- Back of a folding solar wing: it takes the hinge load and connects two modules to two leads, 5 V and 120 mA.
- Datum: root edge x = 0, mid-width y = 0.
- Frame on top, 84 x 75, riveted with 1.2 rivets at x = 1.5, 42 and 82.5, y = 0 and ±36. At the root it reaches down past the board for 2.8 in x and 9.85 each side of y = ±23.25.
- Module pads, 5 across, face the board at x = 21.5 and 62.5, y = ±25.
- Below, two hinge clamps at y = ±23.25 are drawn up by M2 screws at x = 7 and 14. There is 1.5 between board and hinge strip.
- Leads arrive at x = 21, y = ±20.25.
- Folded, each hinge brings 24 N mm.
- 80 needed a year, for indoor use.

A circuit board can be back plate and wiring at once, so I use 0.8 mm FR4 over the full 84 x 75 mm. Both hinges together bring 48 N mm. Across a row of screw holes, 69 mm of width remains, with a section modulus of 7.4 mm³, so the stress is 6.5 MPa.

The clamp screws need threads that nylon or thin laminate can't give. Four 3 mm holes take the pilots of steel nuts, which are soldered to the copper and fit the 1.5 mm gap. With the screws 7 mm apart, each nut sees about 3.5 N.

Through a 2 mm hole at each module pad, the joint is soldered from the back after the module is bonded. Two root notches, 20.5 mm wide and 3.2 mm deep, clear the frame by 0.4 mm. The rivet holes are 1.5 mm and the lead holes 0.6 mm.

The part in build123d (millimetres):

```python
"""Wing board. Back of a wing; it takes the hinge's moment through four solder nuts, and its copper joins the two modules"""

from build123d import *

RIVET_BOARD_HOLE = 1.5
PLAY = 0.2
MODULE_W = 37
PAD_PITCH = 50
TAPE_PITCH = 46.5
SADDLE_W = 13.5
FENCE_T = 1
BLEND_R, BLEND_LAND = 1.5, 0.4  # from a wing's underside into its clamps
WING_SCREW_XS = (7, 14)
NUT_HOLE = 3
GROOVE_Y = 3
WING_L, WING_W, WING_R = 84, 75, 0.8
WING_BOARD_T = 0.8
MODULE_PITCH = 41
FIXING_EDGE = 1.5
PAD_HOLE = 2  # a module is soldered through it
LEAD_X, LEAD_Y, LEAD_HOLE = 21, TAPE_PITCH / 2 - GROOVE_Y, 0.6
MODULE_XS = [WING_L / 2 + side * MODULE_PITCH / 2 for side in (-1, 1)]
ROOT_BAR = MODULE_XS[0] - MODULE_W / 2 - PLAY
BLEND_Y = SADDLE_W / 2 + FENCE_T + PLAY + BLEND_LAND + BLEND_R
FIXINGS = [(x, side * (WING_W / 2 - FIXING_EDGE)) for x in (FIXING_EDGE, WING_L / 2, WING_L - FIXING_EDGE) for side in (-1, 0, 1)]
TAPE_YS = [-TAPE_PITCH / 2, TAPE_PITCH / 2]
CLAMP_NUTS = [(x, y) for y in TAPE_YS for x in WING_SCREW_XS]
PH_PITCH = 2


def pins(ways, pitch=PH_PITCH):
    return [((k - (ways - 1) / 2) * pitch, 0) for k in range(ways)]


def wing_board_outline():
    with BuildSketch() as outline:
        RectangleRounded(WING_L, WING_W, WING_R, align=(Align.MIN, Align.CENTER))
        with Locations(*[(0, y) for y in TAPE_YS]):
            RectangleRounded(2 * (ROOT_BAR + 2 * PLAY), 2 * (BLEND_Y + 2 * PLAY), WING_R, mode=Mode.SUBTRACT)
    return outline.sketch


with BuildPart() as board:
    extrude(wing_board_outline(), WING_BOARD_T)
    with Locations(*FIXINGS):
        Hole(RIVET_BOARD_HOLE / 2)
    with Locations(*CLAMP_NUTS):
        Hole(NUT_HOLE / 2)
    with Locations(*[(x, y) for x in MODULE_XS for y, _ in pins(2, PAD_PITCH)]):
        Hole(PAD_HOLE / 2)
    with Locations(*[(LEAD_X, side * LEAD_Y) for side in (-1, 1)]):
        Hole(LEAD_HOLE / 2)

result = board.part
```
